This piece joins a robot's arm to the gearbox that swings it fore and aft. Each robot has two, so 120 a year.

Datum: centre of the gearbox's output face, z outwards.
- Gearbox: M3 threads, 4.5 deep, every 30 degrees on a 40 circle; a centring recess 29 across; a faster-turning shaft end, 24 across, standing 1 proud.
- Cable tube: 15 across, on the axis, reaching z 8. It must turn with the arm, yet be free to settle lengthwise before it is fixed.
- Arm yoke: its foot lies at z 12. It is 12 wide and runs from 8 to 28 on both sides of the axis, with one M5 thread on each side, 21 out.
- A fixed cover ring lies at z −1, from radius 33 to 46.

The drive gives 23 N m at peak. The arm weighs 56 N with its payload. Held straight out sideways, it bends this joint with 16 N m, whichever way the joint is turned.

All the faces that matter are round and share one axis, so it is turned from 6061-T6, drilled in a jig and painted on its rim and step. The underside with its spigot, the top face, the bore and the set screw's thread are masked: the spigot has only 0.02 mm of room all round, less than a coat of paint, and paint between clamped faces would creep and slacken the screws.

The body is a 76 mm disc, 8 mm thick, with a 62 mm step up to the yoke at 12 mm. A 28.96 mm spigot, 0.9 mm high, centres it in the gearbox. Inside the spigot a relief 1.5 mm deep keeps it off the shaft end.

Two countersunk M5 screws come from the gearbox side, so their heads vanish under the flange. At peak torque each carries 23 / 0.042 = 550 N sideways. Tightened to about 5 kN, with friction of 0.15, each holds 750 N. An arm held out sideways bends the joint at worst across the yoke's 12 mm width, and pulls on each screw with 16 / (2 x 0.006) = 1,300 N, well below the 5 kN.

Six M3 screws go in from the outside. Set at 60 degree steps from the line across the yoke's foot, their heads pass the foot by more than 1 mm.

A radial M3 set screw, 4.5 mm up and between two of those screws, grips the cable tube wherever it has settled in its 15.06 mm bore.

CAD program (FreeCAD, mm):

```python
"""Shoulder flange."""

import math
import FreeCAD as App
import Part
from FreeCAD import Vector

UP = Vector(0, 0, 1)
DOWN = Vector(0, 0, -1)
CLEAR = {2: 2.2, 3: 3.4, 4: 4.5, 5: 5.5, 6: 6.6, 8: 9}  # ISO 273


def circle(d, angles):
    return [(d / 2 * math.cos(math.radians(a)), d / 2 * math.sin(math.radians(a))) for a in angles]


STRAIN_WAVE_HOLLOW_OPCD = 40  # output bolt circle
OUTPUT_BOLTS = circle(STRAIN_WAVE_HOLLOW_OPCD, range(0, 360, 60))
CABLE_TUBE_D = 15
LOCK_Z = 4.5
LOCKS = {"waist": 90, "pitch": 30, "roll": 270}
YOKE_BOLTS = (-21, 21)
FLANGE_T = 12


def rod(d, at, way, length):
    return Part.makeCylinder(d / 2, length, at, way)


def clear(m, at, way, depth, sunk=False):
    """A clearance hole; sunk: countersunk for ISO 10642."""
    d = CLEAR[m]
    tools = [rod(d, at, way, depth)]
    if sunk:
        sink = round(2.24 * m + 0.05, 1)
        tools.append(Part.makeCone(sink / 2, d / 4, sink / 2 - d / 4, at, way))
    return tools


def chamfered(profile, c=0.4):
    """The profile with a lead-in at each outside corner."""
    points = [Vector(x, y, 0) for x, y in profile]
    sense, out = sum(a.cross(b).z for a, b in zip(points, points[1:] + points[:1])), []
    for k, p in enumerate(points):
        a, b = (points[k - 1] - p).normalize(), (points[(k + 1) % len(points)] - p).normalize()
        out += [p + a * c, p + b * c] if b.cross(a).z * sense > 0 else [p]
    return [(round(p.x, 3), round(p.y, 3)) for p in out]


def tube_lock(axis, outside):
    """The clearance hole and the thread of the set screw that makes the cable tube turn with the arm."""
    angle = math.radians(LOCKS[axis])
    outward = Vector(math.cos(angle), math.sin(angle), 0)
    centre = Vector(0, 0, LOCK_Z)
    mouth, start = centre + outward * outside, centre + outward * CABLE_TUBE_D
    inward = outward * -1
    return [*clear(3, mouth, inward, outside - CABLE_TUBE_D), rod(3, start, inward, 8)]


TUBE_SEAT, SHAFT_RELIEF = CABLE_TUBE_D / 2 + 0.03, (13, 1.5)  # the reducer's shaft end stands 1 proud
OUTPUT_SPIGOT = (14.48, 0.9)  # it centres a link in the 29 recess of the reducer's output
OUTPUT_PILOT = [(TUBE_SEAT, SHAFT_RELIEF[1]), SHAFT_RELIEF, (SHAFT_RELIEF[0], -OUTPUT_SPIGOT[1]), (OUTPUT_SPIGOT[0], -OUTPUT_SPIGOT[1]), (OUTPUT_SPIGOT[0], 0)]
SHOULDER_FLANGE_PROFILE = chamfered([*OUTPUT_PILOT, (38, 0), (38, 8), (31, 8), (31, FLANGE_T), (TUBE_SEAT, FLANGE_T)], 0.3)

holes = []
for x, y in OUTPUT_BOLTS:
    holes += clear(3, Vector(x, y, FLANGE_T), DOWN, FLANGE_T)
for y in YOKE_BOLTS:
    holes += clear(5, Vector(0, y, 0), UP, FLANGE_T, sunk=True)
holes += tube_lock("pitch", 38)

profile = [Vector(r, 0, z) for r, z in SHOULDER_FLANGE_PROFILE]
face = Part.Face(Part.makePolygon(profile + profile[:1]))
flange = face.revolve(Vector(0, 0, 0), UP, 360)

result = flange.cut(holes)
Part.show(result)
```
